The front of a welding robot's wrist must close its gear room and carry the front bearing of the hollow tool spindle. Datum: spindle axis x, y left, z up.

- Wrist body: face at x 87 with a 101 mm bore. Outline there: a ring of 58 mm radius with a chin down to about z −102.
- M3 threads: six at 54 mm radius, from −35° in steps of 50°; two at y ±12, z −87. Two 3 mm dowels at 54.3 mm radius, −58° and 140°.
- Spindle bearing 60 × 78 × 10, x 88 to 98, pushed forward by a preload of about 2.5 kN. It must line up with its partner in the body.
- Shaft seal 60 × 70 × 5 in front of it.
- Gear shaft at z −55: bearing 4 × 9 × 4 from x 87, with 0.2 mm end play.
- The tool flange turns at x 106. A 6 mm notch in its rim is on top when the spindle stands at zero; the cap needs one in line with it for the zeroing gauge.
- IP67, spatter; 400 a year. The joint with the body is laid in liquid gasket.

The outside carries on the body's curved skin, so this is a sand casting in A356 like a thick slice of it, without a core, milled on both sides. It ends at x 105, 1 mm behind the turning flange.

Alignment matters most. A spigot and two dowels would fight each other, so the dowels locate, and the 2.5 mm spigot is 0.15 mm smaller than its bore. The bearing's seat is 0.03 mm under size for a press fit. It ends in a shoulder 4 mm wide with 7 mm of metal in front, which takes the preload; the 70 mm seal bore runs on through that metal. The seal is pressed in from the front, so the bore is cut from there and has its 0.5 mm lead-in at the front edge at x 105. A square edge there can cut the seal's rubber, and a lead-in at the shoulder would leave that only 3.5 mm wide.

Shared by the six screws round the ring, 2.5 kN is 417 N each, which M3 can hold. Two more close the chin, and their heads are sunk to x 91 because the skin curves back there. The gear shaft's pocket is 4.2 mm deep for the 4 mm bearing, which gives the end play, with a relief behind the inner ring.

The model, in CadQuery:

```python
"""Wrist cap."""

import math
import cadquery as cq

DRAFT = 1.5
LEAD_IN = 0.5
COVER_FIT = 0.15  # comes off the spigot of a cover that locates nothing
PRESS = 0.03


def polar(r, angle, centre=(0, 0)):
    return centre[0] + r * math.cos(math.radians(angle)), centre[1] + r * math.sin(math.radians(angle))


def inset(discs, by):
    return [(u, v, r - by) for u, v, r in discs]


def arcs(discs):
    """An outline is a band drawn anticlockwise round discs (u, v, r); r is negative where it is hollow. Gives each disc with the angles at which the band meets and leaves it."""
    normals = [math.degrees(math.atan2(b[1] - a[1], b[0] - a[0]) + math.asin((a[2] - b[2]) / math.dist(a[:2], b[:2]))) - 90 for a, b in zip(discs, discs[1:] + discs[:1])]
    return [(disc, a, a + ((b - a) % 360 if disc[2] > 0 else -((a - b) % 360))) for disc, a, b in zip(discs, normals[-1:] + normals, normals)]


def outline(level, discs):
    bends = [[polar(r, t, (u, v)) for t in (a, (a + b) / 2, b)] for (u, v, r), a, b in arcs(discs)]
    sketch = cq.Workplane("XZ", origin=(0, level, 0)).moveTo(*bends[0][0]).threePointArc(*bends[0][1:])
    for start, middle, end in bends[1:]:
        sketch = sketch.lineTo(*start).threePointArc(middle, end)
    return sketch.close().val()


def domed(foot, crown, end):
    """A skin that rises steeply from one outline and curves in to another with as many discs."""
    def between(share):
        return [tuple(a + share * (b - a) for a, b in zip(*pair)) for pair in zip(foot, crown)]

    taper = end * math.tan(math.radians(DRAFT))
    sections = [outline(height * end, inset(between(height ** 2), height * taper)) for height in (0, 0.25, 0.5, 0.75, 1)]
    return cq.Workplane(obj=cq.Solid.makeLoft(sections))


WRIST_SPLIT, WRIST_FRONT = 87, 105
WRIST_R = 58
WRIST_PILOT = 101
J6_IDLER_AT = (0, -55)
J6_FRONT_BEARING = (60, 78, 10)
J6_FRONT_BEARING_X = 88
POD_Z, POD_HALF, POD_REAR, POD_CORNER, POD_BELLY = -82, 31, -30, 18, 15
POD_FLOOR_Y, OVAL_Y = -31, 29
POD_CORNERS = [(POD_REAR + POD_CORNER, POD_Z + side * (POD_HALF - POD_CORNER), POD_CORNER) for side in (1, -1)]
POD_WEB = [(56, -24, 18), (30, POD_Z + POD_HALF + 8, -8)]
POD_NOSE = (57, POD_Z, POD_HALF)
POD = [*POD_CORNERS, (58, POD_Z - POD_HALF + 44, 44), (84, -24, 18), *POD_WEB]
POD_CROWN = [*POD_CORNERS, POD_NOSE, (76, -24, 18), *POD_WEB]
WRIST_CAP_SPOTS, CHIN_SPOTS = [polar(54, a) for a in (-35, 15, 65, 115, 165, 215)], [(-12, -87), (12, -87)]
IDLER_RELIEF, IDLER_FLOAT = 7.6, 0.2  # the idler's inner rings stand clear of the floors, and its stack has end play
CAP_DOWELS = [polar(54.3, a) for a in (-58, 140)]  # they bring the cap's bearings into line
CAP_SPIGOT = 2.5

# The skin that runs on unbroken from the body over its cap
ring = (
    cq.Workplane("XZ")
    .polyline([(74, 0), (74, WRIST_R + 0.3), (WRIST_FRONT + 2, WRIST_R - 0.6), (WRIST_FRONT + 2, 0)])
    .close()
    .revolve(360, (0, 0, 0), (1, 0, 0))
    .faces(">X").edges().fillet(10)
)
belly_taper = abs(POD_FLOOR_Y) * math.tan(math.radians(DRAFT))
belly = (
    cq.Workplane(obj=cq.Solid.makeLoft([outline(0, POD), outline(POD_FLOOR_Y, inset(POD, belly_taper))], True))
    .faces("<Y").edges().fillet(POD_BELLY)
)
pod = domed(POD, POD_CROWN, OVAL_Y - 0.5).union(belly)

split = cq.Workplane("YZ", origin=(WRIST_SPLIT, 0, 0))
front = cq.Workplane("YZ", origin=(WRIST_FRONT, 0, 0))
rear = cq.Workplane("YZ", origin=(WRIST_SPLIT - CAP_SPIGOT, 0, 0))

cap = ring.union(pod).intersect(
    cq.Workplane("YZ", origin=(WRIST_SPLIT, 0, 0)).rect(300, 300).extrude(WRIST_FRONT - WRIST_SPLIT)
)

# Spigot and bearing seat, both with a lead-in
cap = (
    cap.union(cq.Workplane("YZ", origin=(WRIST_SPLIT - CAP_SPIGOT, 0, 0)).circle((WRIST_PILOT - COVER_FIT) / 2).extrude(CAP_SPIGOT))
    .copyWorkplane(rear).circle((J6_FRONT_BEARING[1] - PRESS) / 2).cutBlind(11 + CAP_SPIGOT)
    .faces("<X").edges().chamfer(LEAD_IN)
)

# the seal is pressed in from this side, past the lead-in
cap = (
    cap.copyWorkplane(front).circle(70 / 2).cutBlind(-(WRIST_FRONT - J6_FRONT_BEARING_X - 10))
    .faces(">X").edges(cq.selectors.RadiusNthSelector(0)).chamfer(LEAD_IN)
)

# Idler bearing and dowels
cap = (
    cap.copyWorkplane(split).pushPoints([J6_IDLER_AT]).circle(9 / 2).cutBlind(4 + IDLER_FLOAT)
    .copyWorkplane(split).pushPoints([J6_IDLER_AT]).circle(IDLER_RELIEF / 2).cutBlind(5)
    .copyWorkplane(split).pushPoints(CAP_DOWELS).circle(3.02 / 2).cutBlind(5)
    .copyWorkplane(split).pushPoints(CAP_DOWELS).circle(2.8 / 2).cutBlind(6)
)

# Screws, and the notch for the zero gauge
cap = (
    cap.copyWorkplane(front).pushPoints(WRIST_CAP_SPOTS).cboreHole(3.4, 6.5, 4)
    .copyWorkplane(front).pushPoints(CHIN_SPOTS).cboreHole(3.4, 6.5, 14)
    .copyWorkplane(front).pushPoints([(0, 52.5)]).slot2D(15, 6, 90).cutBlind(-3)
)

result = cap
```
